Power leads rise out of the top of a servo motor and have to turn rearward into a socket, inside a coolant-tight enclosure no more than 70 mm high; 3000 a year. Taking the centre of its foot as datum, with y to the rear and z up, it stands on a gasketed 70 mm square pad with a 44 mm window and four M4 screws at (±30.5, ±30.5), and at y = 35 the socket faces rearward with a 45 mm square flange, M3 screws on a 35 mm square and a 35 mm body that goes 7.2 mm in. Four 5.4 mm leads and two thin wires need room to bend, reached through an opening under a 47 × 50 mm lid that slopes 41° up to the rear, centred near y = −3, z = 36.5, with M3 screws at x = ±20.

This hollow shape with openings on three sides is a natural A380 die casting. The foot and the lid opening are cored along the main draw, and one slide forms the socket's mouth.

The foot is 6 mm thick and fills the pad. Above it the body narrows to 49 mm, which leaves the M4 heads free outside the sealed room. Walls are about 3 mm, so the leads get most of the width.

The socket's axis lies at 28.5 mm, which puts the lower edge of its flange level with the top of the foot and keeps the elbow 55.5 mm high. The wall there is at least 7.3 mm thick. The M3 holes, about 6.5 mm deep with the drill point, stay blind, so the screws open no path for water. Two ribs inside the side walls give the lid's screws their threads. The sloping opening shows the leads and the motor below from the front and top at once.

The part in CadQuery (millimetres):

```python
"""Connector elbow."""

from math import cos, radians, sin, tan
import cadquery as cq

PITCH = {3: 0.5, 4: 0.7, 5: 0.8, 8: 1.25, 10: 1.5}
TAP_DRILL = {3: 2.5, 4: 3.3, 5: 4.2, 8: 6.8, 10: 8.5}
CLEARANCE = {3: 3.4, 4: 4.5, 5: 5.5, 8: 9}
DRILL_POINT = 118
DRAFT = 1
CORE_DRAFT = 3
PAD = 70
PAD_R = 3
PAD_SCREWS = 61
ELBOW_FOOT, ELBOW_W, ELBOW_FRONT, ELBOW_H, FOOT_EDGE = 6, 49, -23, 54, 0.5
MOUTH_W, MOUTH_T, MOUTH_H, MOUTH_AXIS = 52.5, 9, 55.5, 28.5
MOUTH_WALL = 7.3
SEAM_FOOT, SEAM_ANGLE = 19, 41
DIP_TOP, DIP_BOTTOM, DIP_H, DIP_DEPTH = 24, 10, 10, 0.5  # the recess in the front, under the seam
NUB_D = 4
SEAM_L = (ELBOW_H - SEAM_FOOT) / sin(radians(SEAM_ANGLE))
SEAM = cq.Plane(
    origin=(0, ELBOW_FRONT + SEAM_L / 2 * cos(radians(SEAM_ANGLE)), (SEAM_FOOT + ELBOW_H) / 2),
    xDir=(1, 0, 0),
    normal=(0, -sin(radians(SEAM_ANGLE)), cos(radians(SEAM_ANGLE))),
)
MOUTH = cq.Plane(origin=(0, PAD / 2, MOUTH_AXIS), xDir=(-1, 0, 0), normal=(0, 1, 0))
LID_HOLES, LID_DEPTH, LID_WINDOW = [(20, 0), (-20, 0)], 6.5, (26, 38)
SOCKET_DEPTH = 4.8
POWER_SOCKET = dict(flange=45, screws=35, body=35, depth=8, barrel=40, length=23)  # servo power connector size 1.5, M40 x 1.5


def rounded(width, height, radius):
    """A rectangle with round corners."""
    return cq.Sketch().rect(width, height).vertices().fillet(radius)


def above_seam(offset=0):
    """Everything over the lid's seam."""
    return cq.Workplane(SEAM).workplane(offset=offset).rect(2 * PAD, 2 * PAD).extrude(PAD)


def drilled_depth(d, depth):
    """How deep the tap drill goes for a thread of that depth."""
    return depth + 2 * PITCH[d]


def tapped(d, depth):
    """A blind tapped hole down from z = 0."""
    r, floor = TAP_DRILL[d] / 2, drilled_depth(d, depth)
    return (
        cq.Workplane("XZ")
        .polyline([(0, 0), (d / 2, 0), (d / 2, -depth), (r, -depth), (r, -floor), (0, -floor - r / tan(radians(DRILL_POINT / 2)))])
        .close()
        .revolve(360, (0, 0), (0, 1))
    )


def elbow_room():
    """The wiring room in the elbow, open below and through the window under the lid"""
    front, back, side = ELBOW_FRONT + 3.5, PAD / 2 - MOUTH_WALL, ELBOW_W / 2 - 3
    floor = (
        cq.Sketch()
        .push([(0, (front + back) / 2)])
        .rect(2 * side, back - front)
        .reset()
        # Ribs for the lid's screws
        .push([(side, 0), (-side, 0)])
        .rect(8, 14, mode="s")
        .reset()
        .vertices()
        .fillet(1.9)
    )
    room = cq.Workplane("XY").placeSketch(floor).extrude(ELBOW_H - 3.5, taper=1.4).cut(above_seam(-3.5))
    window = (
        cq.Workplane("XY", origin=(0, -2, 0))
        .placeSketch(rounded(LID_WINDOW[0] + 1, 31, 4))
        .extrude(ELBOW_H, taper=1.4)
    )
    return room.union(window).cut(above_seam())


def elbow_mouth():
    """The cored opening for the power receptacle"""
    return (
        cq.Workplane("XZ", origin=(0, PAD / 2, MOUTH_AXIS))
        .circle(POWER_SOCKET["body"] / 2 + 0.7)
        .extrude(MOUTH_T, taper=CORE_DRAFT)
    )


def elbow_form():
    """The connector elbow's outside."""
    back, lean = PAD / 2 - 2, (MOUTH_H - ELBOW_FOOT) * tan(radians(DRAFT))
    top, foot = MOUTH_W / 2 - lean, MOUTH_W / 2
    front = PAD / 2 - MOUTH_T
    face = (
        cq.Workplane("XZ", origin=(0, PAD / 2, 0))
        .polyline([(-foot, ELBOW_FOOT), (foot, ELBOW_FOOT), (top, MOUTH_H), (-top, MOUTH_H)])
        .close()
        .extrude(MOUTH_T)
        .edges("|Y and >Z")
        .fillet(6)
    )
    # The front of the face leans back by the draft
    face = face.intersect(
        cq.Workplane("YZ")
        .polyline([(front, 0), (PAD / 2, 0), (PAD / 2, MOUTH_H), (front + MOUTH_H * tan(radians(DRAFT)), MOUTH_H)])
        .close()
        .extrude(MOUTH_W, both=True)
    )

    casting = (
        cq.Workplane("XY", origin=(0, (ELBOW_FRONT + back) / 2, ELBOW_FOOT))
        .placeSketch(rounded(ELBOW_W, back - ELBOW_FRONT, 3.5))
        .extrude(ELBOW_H - ELBOW_FOOT, taper=DRAFT)
        .faces(">Z")
        .edges()
        .fillet(2.5)
        .cut(above_seam())
    )
    # The block under the elbow, flush with the mouth's face at the back
    block = cq.Workplane("XY", origin=(0, ELBOW_FRONT - 3, 0)).box(
        MOUTH_W, PAD / 2 - ELBOW_FRONT + 3, ELBOW_FOOT, centered=(True, False, False)
    )
    casting = (
        casting.union(block)
        .edges(
            cq.selectors.BoxSelector(
                (-ELBOW_W / 2 - 0.5, ELBOW_FRONT - 0.5, ELBOW_FOOT - 0.1),
                (ELBOW_W / 2 + 0.5, back + 0.5, ELBOW_FOOT + 0.1),
                boundingbox=True,
            )
        )
        .fillet(1.5)
    )
    pad = (
        cq.Workplane("XY")
        .placeSketch(rounded(PAD, PAD, PAD_R))
        .extrude(ELBOW_FOOT, taper=2)
        .faces(">Z")
        .edges()
        .fillet(FOOT_EDGE)
    )
    casting = casting.union(pad).union(face)

    # The round mark on top
    casting = casting.cut(cq.Workplane(obj=cq.Solid.makeCone(2, 2.6, 0.6, cq.Vector(0, 20, ELBOW_H - 0.6))))

    # The nub before the receptacle's seat
    casting = casting.union(
        cq.Workplane("XY", origin=(0, PAD / 2 - MOUTH_T + 1, ELBOW_H))
        .circle(NUB_D / 2)
        .extrude(MOUTH_H - ELBOW_H, taper=10)
    )

    # The recess under the seam
    dip = cq.Plane(
        origin=(0, ELBOW_FRONT + DIP_DEPTH, ELBOW_FOOT),
        xDir=(1, 0, 0),
        normal=(0, -cos(radians(DRAFT)), sin(radians(DRAFT))),
    )
    return casting.cut(
        cq.Workplane(dip)
        .center(0, SEAM_FOOT - ELBOW_FOOT + 1)
        .polyline([(-DIP_TOP / 2, 0), (-DIP_BOTTOM / 2, -DIP_H), (DIP_BOTTOM / 2, -DIP_H), (DIP_TOP / 2, 0)])
        .close()
        .extrude(2 * DIP_DEPTH)
    )


pad_holes = cq.Workplane("XY").rarray(PAD_SCREWS, PAD_SCREWS, 2, 2).circle(CLEARANCE[4] / 2).extrude(ELBOW_H)

lid_thread = tapped(3, LID_DEPTH).val()
lid_holes = cq.Workplane(SEAM).pushPoints(LID_HOLES).eachpoint(lambda loc: lid_thread.moved(loc), True)

socket_thread = tapped(3, SOCKET_DEPTH).val()
socket_holes = (
    cq.Workplane(MOUTH)
    .rarray(POWER_SOCKET["screws"], POWER_SOCKET["screws"], 2, 2)
    .eachpoint(lambda loc: socket_thread.moved(loc), True)
)

result = (
    elbow_form()
    .cut(elbow_room())
    .cut(elbow_mouth())
    .cut(pad_holes)
    .cut(lid_holes)
    .cut(socket_holes)
)
```
